Twelve greased cables run through a steel tube and turn in it by up to 170° each way, for years. The tube's bore and rims would wear their jackets, so both must be covered.

The tube has a 38 mm bore and is 148 mm long. Its rims are 41.5 mm across at one end and 44 mm at the other. The cables form a bundle of about 31 mm, which must not be gripped, and they bend away from the axis at both ends. Nothing may work loose or slide out while they twist. A seal is pushed over the tube from outside, so nothing may stand out past the smaller rim.

Each robot has one tube; 400 robots are built a year.

Both rims need cover, and a single piece with a collar at each end couldn't be put in. So two equal liners go in, one from each end, 800 a year. Each reaches 73.5 mm into the tube, which leaves a 1 mm gap in the middle, so both collars can seat.

Acetal slides well on cable jackets and turns cleanly from tube. A 2 mm wall leaves a 34 mm bore, 3 mm more than the bundle. The outside is 38.1 mm, so a press fit of 0.1 mm holds the liner against the twisting cables at first, but not for years. Acetal creeps, which about halves the fit, and for each °C of cooling it shrinks 0.0037 mm more than the steel, so some 13 °C then free the liner. The tube stands upright, and the lower liner could slide out. So four pockets are milled into the liner's outside, 6 mm across, 1 mm deep and 10 mm from the collar, with 1 mm of wall left under them. Filled with epoxy as the liner goes into the degreased bore, they key it to the steel.

The collar is 3 mm thick and 40.5 mm across, inside the smaller rim. The mouth flares from 34 to 38 mm over 5 mm, so cables that bend away meet a slope first. It leans only 22° from the axis, though, and cables that bend further would rub on a sharp corner where it ends, so that corner is rounded to 1 mm.

The model, in FreeCAD:

```python
"""J1 liner."""

import FreeCAD as App
import Part
from FreeCAD import Vector

LEAD_IN = 0.5
TUBE_BORE = 38
TUBE_Z = (138, 286)
LINER_WALL, LINER_LIP, LINER_TIGHT = 2, 3, 0.1  # a plastic liner is pressed into each end of a cable tube, and covers its rim
MOUTH_R = 1  # rounds the corner where the flare ends, for cables that bend further than it leans
KEY_POCKETS = (4, 6, 1, 10)  # filled with epoxy, they key the liner to the steel: count, diameter, depth, distance from the collar


def turned(profile):
    """Revolves (radius, height) points about the z axis."""
    points = [Vector(r, 0, z) for r, z in profile]
    half = Part.Face(Part.makePolygon(points + points[:1]))
    return half.revolve(Vector(0, 0, 0), Vector(0, 0, 1), 360)


# For half of the steel tube; its collar lies on z = 0, and its mouth flares.
low = 0.5 - (TUBE_Z[1] - TUBE_Z[0]) / 2
bore = TUBE_BORE / 2 - LINER_WALL
mouth = TUBE_BORE / 2
outside = (TUBE_BORE + LINER_TIGHT) / 2
collar = (TUBE_BORE + 2.5) / 2

liner = turned([
    (bore + LEAD_IN, low),
    (outside - LEAD_IN, low),
    (outside, low + LEAD_IN),
    (outside, 0),
    (collar - LEAD_IN, 0),
    (collar, LEAD_IN),
    (collar, LINER_LIP - LEAD_IN),
    (collar - LEAD_IN, LINER_LIP),
    (mouth, LINER_LIP),
    (bore, -2),
    (bore, low + LEAD_IN),
])
rim = [e for e in liner.Edges
       if isinstance(e.Curve, Part.Circle)
       and abs(e.Curve.Radius - mouth) < 1e-4
       and abs(e.Curve.Center.z - LINER_LIP) < 1e-4]
liner = liner.makeFillet(MOUTH_R, rim)

count, across, deep, below = KEY_POCKETS
for k in range(count):
    pocket = Part.makeCylinder(across / 2, 2 * deep, Vector(outside - deep, 0, -below), Vector(1, 0, 0))
    pocket.rotate(Vector(0, 0, 0), Vector(0, 0, 1), 45 + k * 360 / count)
    liner = liner.cut(pocket)

result = liner
Part.show(result)
```
